A bought rod aerial needs a holder that lets it slide in and out of a sealed float on a slant.

Distances run along the rod from the guide's datum, positive inward.

- Rod: 10 mm diameter, 163 mm long from its shoulder at −3. Behind the shoulder, a base 13 mm across and 5 mm long, with a thin cable from its end.
- Guide: 16.4 mm hole, mouth at −5. Cradle: 16.4 mm, at 48.
- Fixing: an M3 thread 13 mm off the axis, in a face at −7.
- Float's wall: 8.9 mm from the axis at 146, on one side.
- Plastic close to the rod detunes it; touch it as little as possible.
- Knock: 50 g, sideways or toward the cradle; the rod weighs 12 g.
- Must be drawn out by hand for service.
- 20 a year; dry air.

I make a thin tube that touches the rod only at its two ends, over about 7 and 8 mm, with a 10.2 mm bore there. Between them the wall is 1 mm and stands clear of the rod.

Outside it is 16 mm as far as 96, for guide and cradle. Then it thins to 14 mm at the tip, which leaves about 2 mm to the float's wall. It ends at 147; the rod's last 13 mm stand free.

The root starts at −10. A 13.2 mm socket takes the rod's base, and its shoulder stops on a 45° cone. An ear 3 mm thick carries the screw hole, and the root, proud of the guide, serves as a grip.

PETG, printed upright on the root, needs no support, since the inner steps are all sloped. That puts bending across the layers. The rod bears only at its ends, so some 6 of its 12 g load the tip, 95 mm beyond the cradle; the tube's own 6 g out there act at 51 mm. At 50 g each gives 3 N, together 438 N·mm; over the tube's 166 mm³ that is 2.6 MPa, well under the 20 or so that printed PETG bears across its layers.

The part in FreeCAD (millimetres):

```python
"""Mast."""

import FreeCAD as App
import Part
from FreeCAD import Vector

M3_CLEAR = 3.4
PLAY = 0.3  # bevel at the socket's mouth
GLUE_PLAY = 0.2  # for epoxy
MAST_D, MAST_END = 16, 147
MAST_ROWS = ((96, MAST_D), (108, 14.4), (MAST_END, 14))  # place, diameter
MAST_WALL = 1
MAST_SEAT = 8
PAD_AT = -7
EAR_T = 3
EAR_Y = 13
EAR_D = 7.2
MAST_START = PAD_AT - EAR_T
ANTENNA_D = 10
ANTENNA_BASE_D = 13
ANTENNA_AT = -3  # the rod's shoulder; its base is sunk in the root, which leaves its cable room to bend

seat_r, socket_r, end_r = (ANTENNA_D + GLUE_PLAY) / 2, (ANTENNA_BASE_D + GLUE_PLAY) / 2, MAST_ROWS[-1][1] / 2
cone = ANTENNA_AT + ANTENNA_BASE_D / 2  # the antenna's shoulder stops on this cone
root_step, end_step = MAST_D / 2 - MAST_WALL - seat_r, end_r - MAST_WALL - seat_r
profile = [(MAST_D / 2, MAST_START), *[(d / 2, s) for s, d in MAST_ROWS[:-1]], (end_r, MAST_END - 1), (end_r - 1, MAST_END),
           (seat_r, MAST_END), (seat_r, MAST_END - MAST_SEAT), (end_r - MAST_WALL, MAST_END - MAST_SEAT - 2 * end_step),
           *[(d / 2 - MAST_WALL, s) for s, d in reversed(MAST_ROWS[:-1])], (MAST_D / 2 - MAST_WALL, ANTENNA_AT + MAST_SEAT + root_step),
           (seat_r, ANTENNA_AT + MAST_SEAT), (seat_r, cone - seat_r), (socket_r, cone - socket_r),
           (socket_r, MAST_START + PLAY), (socket_r + PLAY, MAST_START)]
points = [Vector(r, 0, z) for r, z in profile]
mast = Part.Face(Part.makePolygon(points + points[:1])).revolve(Vector(0, 0, 0), Vector(0, 0, 1), 360)

ear_r = EAR_D / 2
a, b = Vector(-ear_r, 0, MAST_START), Vector(ear_r, 0, MAST_START)
c, d = Vector(ear_r, EAR_Y, MAST_START), Vector(-ear_r, EAR_Y, MAST_START)
outline = Part.Wire([
    Part.LineSegment(a, b).toShape(),
    Part.LineSegment(b, c).toShape(),
    Part.Arc(c, Vector(0, EAR_Y + ear_r, MAST_START), d).toShape(),
    Part.LineSegment(d, a).toShape(),
])
ear = Part.Face(outline).extrude(Vector(0, 0, EAR_T))
ear = ear.cut(Part.makeCylinder(MAST_D / 2 - MAST_WALL, EAR_T + 2, Vector(0, 0, MAST_START - 1)))
ear = ear.cut(Part.makeCylinder(M3_CLEAR / 2, EAR_T + 2, Vector(0, EAR_Y, MAST_START - 1)))

result = mast.fuse(ear).removeSplitter()
Part.show(result)
```
